- Carries one gear in a toy's gearbox and turns with it, at about 23 rpm.
- Datum: x along the shaft, from the gearbox's middle.
- Bearings: plain Ø2.1 holes in plastic, from x −10.5 to −8.7 and from 8.7 to 13.6. The motor's flat face closes the left one at x −10.5.
- A turning ramp passes at x 14.2; do not reach it.
- Gear: acetal, x 3.1 to 8.5, bored 1.95. Its left face has a recess Ø3.4, 1 deep. It is pressed on from the right, must stop exactly at x 3.1, and must not slip.
- Worst load: 12 N on the gear's small teeth, near x 7. Torque enters and leaves through the gear's own two sets of teeth.
- 100,000 a year.

What matters here is where the gear stops. A shoulder on the shaft fixes that better than a press set by hand, so I head the shaft from C10C wire with a collar, Ø3.2 and 1 mm wide. It fills the gear's recess from x 3.1 to 4.1 and takes up no length of its own.

The rest is Ø2, from x −10.3 to 13.4: inside the left hole, 0.2 mm short of the motor, and 0.8 mm short of the ramp. Under 12 N near the right bearing the bending is about 20 N·mm, or 25 MPa, so plain soft steel will do.

A knurl from the collar to x 8.5 bites into the gear's bore. The torque stays within the gear, so the knurl has only the friction of the bearings to overcome. It ends where the gear ends, so the bearings run on smooth wire. Both ends are pointed by 0.25 mm to find the gear and the frame holes easily.

The part in FreeCAD (millimetres):

```python
"""Idler shaft, drawn along Z: Z here is the brief's x, from the same origin. The knurl is listed in SHAFTS but not modelled."""

import FreeCAD as App
import Part
from FreeCAD import Vector

PLAY = 0.2  # running play of moulded pieces
SHAFT_D, COLLAR_W = 2, 1
FRAME_IN = 8.7
FRAME_T = 1.8
IDLER_X = 3.1
LIFT_X = 8.5
RAMP_X = 14.2


def turned(profile):
    """A body round Z from its (radius, z) points."""
    points = [Vector(r, 0, z) for r, z in profile]
    face = Part.Face(Part.makePolygon(points + points[:1]))
    return face.revolve(Vector(0, 0, 0), Vector(0, 0, 1), 360)


FRAME_OUT = FRAME_IN + FRAME_T
COLLAR_D = {SHAFT_D: 3.2}


def round_shaft(d, start, collar, end):
    """Diameter, start and end of each step of a shaft with one collar."""
    return [(d, start, collar), (COLLAR_D[d], collar, collar + COLLAR_W), (d, collar + COLLAR_W, end)]


SHAFTS = {
    "idler": (round_shaft(SHAFT_D, PLAY - FRAME_OUT, IDLER_X, RAMP_X - 0.8), [(IDLER_X + COLLAR_W, LIFT_X)]),
}
POINT = 0.25


def shaft_profile(steps):
    """Radius and z from one end of the axis round to the other, with both ends pointed."""
    corners = [(d / 2, z) for d, start, end in steps for z in (start, end)]
    (first, start), (last, end) = corners[0], corners[-1]
    return [(0, start), (first - POINT, start), (first, start + POINT), *corners[1:-1], (last, end - POINT), (last - POINT, end), (0, end)]


result = turned(shaft_profile(SHAFTS["idler"][0]))
Part.show(result)
```
